- Covers an open cable duct on the right side of a laser cutter. Fibre, hoses and cables lie in it and must be reachable from above.
- Datum: x right from the machine's middle, y back from the front face, z from the floor.
- Duct: runs from y = 2670 to 4760. Outer wall's outside at x = 1277, its top at z = 575. An end wall of the same height closes the duct at y = 4760. M5 nuts in that wall at z = 561, y = 2720, 3380, 4040 and 4700.
- In front of the duct lies the fixed end of a moving cable chain, which ends at y = 2445; the stretch between should be covered too.
- Side panel: face at x = 1140, with a ledge at z = 550 running in to x = 1124. The panel above begins at z = 590.
- From y = 4440 back, a cabinet with a flat side at x = 1140 replaces the ledge.
- Load: a hand or a dropped tool, 200 N.
- Yearly number: 200.

The wall offers screws on one side only, so the other edge has to hold itself up. The ledge in the side panel does that: an inner leg at x = 1130 reaches into the recess and stands on it. With four screws outside and a leg inside, the lid can't tip under a hand as far as the leg runs, and it comes off with four M5.

It is 2 mm DC01, laser-cut, folded and powder-coated. The top lies at 579, so it passes under the upper panel with 11 to spare and clears the duct's wall by 2. The outer leg reaches down to 549, 12 below the screws.

The lid begins at y = 2480, 35 behind the chain's end, and covers the cables up to there. The inner leg stops at 4435, just before the cabinet, where there is no ledge. Beyond that the top's edge runs 0.5 mm off the cabinet's side.

For these last 325 mm the inner edge has nothing under it but the duct's end wall, 2 below the top. As flat 2 mm sheet it would dip by about 6 mm under 200 N in the middle, and might stay bent. So it has a lip, folded 12 down from the top between y = 4445 and 4755, with a relief 5 wide at each end. The lip itself bends by about 1 mm, and the rear corner, which sinks 2 onto the end wall, adds another 1: a dip of about 2 mm. The lip's lower edge then carries some 170 MPa. The softest DC01 yields at 140, and would keep a set of about 0.1 mm.

The lip ends at z = 567, 2 above the rim of the cable port in the cabinet's side. At the rear it stops 3 short of the end wall, because the lid has to be drawn outward, clear of the upper panel, before it lifts off.

The model, in FreeCAD:

```python
"""Duct lid. Screwed to the duct's wall; its inner leg stands on the skirt's ledge"""

import math
import FreeCAD as App
import Part
from FreeCAD import Vector

T = 2
SEAM = 0.5  # half the gap between two panels
CLEAR = {3: 3.4, 4: 4.5, 5: 5.5, 6: 6.6, 8: 9, 10: 11}  # clearance holes
HALF = 1140
TRIM_X = 1126
STRIPE = (550, 590)  # the recess that shows the trim
CABINET_Y = (4440, 4760)
Y_TRAY_W = 135
Y_TRAY_TOP = 575
Y_TRAY_Y = (580, 2670, CABINET_Y[1])
DUCT_LID_Y, DUCT_LID_SCREWS, DUCT_LID_Z = 2480, (2720, 3380, 4040, 4700), Y_TRAY_TOP - 14
X = Vector(1, 0, 0)


def folded(start, end, *path, t=T):
    """Sheet with one square bend, folded along path (x, z), which runs on the outside of the bend; the inside radius is t."""
    a, corner, b = [Vector(x, start, z) for x, z in path]
    back, ahead = (a - corner).normalize(), (b - corner).normalize()
    inward = back + ahead
    centre = corner + inward * (2 * t)
    outer = [corner + back * (2 * t), centre - inward * (2 * t / math.sqrt(2)), corner + ahead * (2 * t)]
    inner = [centre - back * t, centre - inward * (t / math.sqrt(2)), centre - ahead * t]
    edges = [
        Part.LineSegment(a, outer[0]).toShape(),
        Part.Arc(*outer).toShape(),
        Part.LineSegment(outer[2], b).toShape(),
        Part.LineSegment(b, b + back * t).toShape(),
        Part.LineSegment(b + back * t, inner[0]).toShape(),
        Part.Arc(*inner).toShape(),
        Part.LineSegment(inner[2], a + ahead * t).toShape(),
        Part.LineSegment(a + ahead * t, a).toShape(),
    ]
    return Part.Face(Part.Wire(edges)).extrude(Vector(0, end - start, 0))


start, end, top, out = DUCT_LID_Y, Y_TRAY_Y[2], Y_TRAY_TOP + 2 * T, HALF + Y_TRAY_W + 2 * T
lid = folded(start, end, (HALF + SEAM, top), (out, top), (out, DUCT_LID_Z - 12))
# Along the cabinet a lip stiffens the inner edge; the top is cut back for its bend, which leaves a relief at each end
lid = lid.cut(Part.makeBox(3 * T, end - CABINET_Y[0], T, Vector(HALF, CABINET_Y[0], top - T)))
lip = folded(CABINET_Y[0] + 5, end - 5, (HALF + 20, top), (HALF + SEAM, top), (HALF + SEAM, top - 12))
leg = folded(start, CABINET_Y[0] - 5, (HALF + 10, top), (TRIM_X + 4, top), (TRIM_X + 4, STRIPE[0]))
lid = lid.fuse(lip).fuse(leg).removeSplitter()
lid = lid.cut([Part.makeCylinder(CLEAR[5] / 2, T, Vector(out, y, DUCT_LID_Z), -X) for y in DUCT_LID_SCREWS])

result = lid
Part.show(result)
```
